A track sprocket sits on the end of a shaft that comes out through a robot's thin side wall. This part carries the shaft's bearings. All distances are from the wall's outer face, outboard positive.

- Wall with its backing plate: from -4.2 to 0. The track's inner side plate: 4 mm thick, from 28 to 32. Both can be bored to suit, but neither can take bending.
- Four M8 studs stand out of the wall on an 80 mm circle, at 45 degrees, and pass through the side plate.
- Two sealed bearings 6204 (20 x 47 x 14, static rating 6.6 kN) and an outboard shaft seal, 20 x 35 x 7.
- Sprocket's middle at 67; belt pull up to 2.9 kN.
- The gearbox ends at -11, and the turning hub begins at 54.
- Grain dust outside. 60 a year.

Neither sheet can take bending, so the housing has to bridge them and load each in its own plane. Its middle is a block 28 mm long that fills the gap. Four lobes with 8.5 mm holes let the studs clamp wall, block and plate together. A 56 mm spigot goes through each sheet.

I turn it from 6061-T6, then mill the lobes and anodise it. Both bearings share one 47.01 mm bore, cut in one chucking, so they line up. Their centres lie 33 mm apart, as far as the room allows with the seal. The sprocket's middle is 31 mm outside the outer one, which sees 2.9 × 64 / 33 = 5.6 kN of its 6.6.

A 2 mm web stops that bearing and parts it from the seal's seat. At the inner end a groove takes a circlip, with 3 mm of land outside it. The wall is 4.5 mm round the bore, and 3.25 at the groove.

The model, in CadQuery:

```python
"""Bearing housing. z runs outboard from its inner end, which lies 9 mm inside the wall's outer face.

HULL_HALF, HOUSING_X and the other places along the shaft count from the robot's middle, with the wall's outer face at 150.
"""

from math import hypot
import cadquery as cq

CLEAR = {3: 3.4, 4: 4.5, 5: 5.5, 6: 6.6, 8: 8.5}
LEAD = 0.5  # lead-in chamfer
HULL_HALF = 150
TRACK_X = 217
FRAME_GAP = 70  # from the track's inner side plate to its outer one, beyond the sprocket
INNER_T = 4
OUTER_X = TRACK_X + 35
INNER_X = OUTER_X - FRAME_GAP - INNER_T
STANDOFF_L = INNER_X - HULL_HALF
DRIVE_OD = 47
BORE_D = DRIVE_OD + 0.01
SEAL_OD, SEAL_W = 35, 7
CIRCLIP_D = 49.5
GROOVE_W = 1.85
GROOVE_LAND = 3
HOUSING_D, HOUSING_X, HOUSING_END, HOUSING_WEB = 56, 141, 202, 2
HOUSING_BLOCK = 66
HOUSING_LOBE = 18
HOUSING_PCD = 80
GROOVE_X = HOUSING_X + GROOVE_LAND


def lobed(d, pcd, lobe, start, blend, z, height):
    """A disc with four lobes that end round a bolt circle."""
    plane = cq.Workplane("XY", origin=(0, 0, z))
    body = plane.circle(d / 2).extrude(height)
    for angle in (start, start + 90):
        body = body.union(plane.slot2D(pcd + lobe, lobe, angle).extrude(height))
    return (
        body.edges("|Z")
        .filter(lambda e: abs(hypot(e.Center().x, e.Center().y) - d / 2) < 0.01 and abs(e.Center().y) > 1)
        .fillet(blend)
    )


length = HOUSING_END - HOUSING_X

block = lobed(HOUSING_BLOCK, HOUSING_PCD, HOUSING_LOBE, 45, 10, HULL_HALF - HOUSING_X, STANDOFF_L)

bore = (
    cq.Workplane("XY")
    .circle(BORE_D / 2)
    .extrude(length - SEAL_W - HOUSING_WEB)
    .faces(">Z")
    .workplane()
    .circle(32 / 2)
    .extrude(HOUSING_WEB)
    .faces(">Z")
    .workplane()
    .circle(SEAL_OD / 2)
    .extrude(SEAL_W)
)

groove = cq.Workplane("XY", origin=(0, 0, GROOVE_X - HOUSING_X)).circle(CIRCLIP_D / 2).extrude(GROOVE_W)

holes = cq.Workplane("XY").polarArray(HOUSING_PCD / 2, 45, 360, 4).circle(CLEAR[8] / 2).extrude(length)

result = (
    cq.Workplane("XY")
    .circle(HOUSING_D / 2)
    .extrude(length)
    .union(block)
    .cut(bore)
    .cut(groove)
    .faces("<Z or >Z")
    .edges()
    .chamfer(LEAD)
    .cut(holes)
)
```
